- Job: stiffen the lower edge of a palletizer's rear wall and tie the two rear posts together there.
- Datum: left post's inner face for lengths, floor for heights, the wall sheet's front face for depth.
- Posts: inner faces 2,300 mm apart.
- Wall: 3 mm steel sheet, 33 kg, lower edge 1,870 mm high.
- A sensor bar, 45 mm wide and 5 mm thick, stands on this part 2,245 mm along, 25 to 30 mm ahead of the sheet. Its foot is 1,920 mm high.
- Load: a person leaning on mid-span with 500 N, toward the rear.
- Dusty shed with fertiliser.
- 60 a year.

A person leaning at mid-span puts 500 N × 2,300 / 4 = 288 N m into this piece, far too much for the bare sheet edge. I use 50 × 50 × 3 mm square tube in S235, which welds to the posts and the sheet without brackets. Its height puts the top face at 1,920 mm, where the sensor bar stands, and its depth gives that bar a full footing.

The tube is sawn square to 2,300 mm, so it fills the space between the posts and both ends can be welded all round. The stress at mid-span is about 37 MPa, well below the steel's 235. The deflection is about 3 mm.

The tube has no holes: nothing is screwed to it, and the end welds then seal it. A row of 8 mm holes in the front face, 10 mm below the middle, would let in fertiliser dust and damp, which rust the bare inside, and water could stand 8 mm deep below the holes' lower edges.

The part in FreeCAD (millimetres):

```python
"""Rear sill.

z runs along the tube from the left post's inner face, x points to the rear and y up.
The origin is in the middle of the section, 1,895 mm above the floor and 25 mm ahead of the wall sheet's front face.
"""

import FreeCAD as App
import Part
from FreeCAD import Vector

WIDTH, TUBE = 2600, 150
OPEN_X = WIDTH / 2 - TUBE


def pad(w, h, r, z0, z1):
    """A rectangle with round corners, between two heights."""
    box = Part.makeBox(w, h, z1 - z0, Vector(-w / 2, -h / 2, z0))
    corners = [e for e in box.Edges if abs(e.tangentAt(e.FirstParameter).z) > 0.99]
    return box.makeFillet(r, corners)


# without holes, so that the end welds seal it
w, h, wall, length = 50, 50, 3, 2 * OPEN_X  # sawn, along z

bar = pad(w, h, 2 * wall, 0, length)
bar = bar.cut(pad(w - 2 * wall, h - 2 * wall, wall, 0, length))

result = bar
Part.show(result)
```
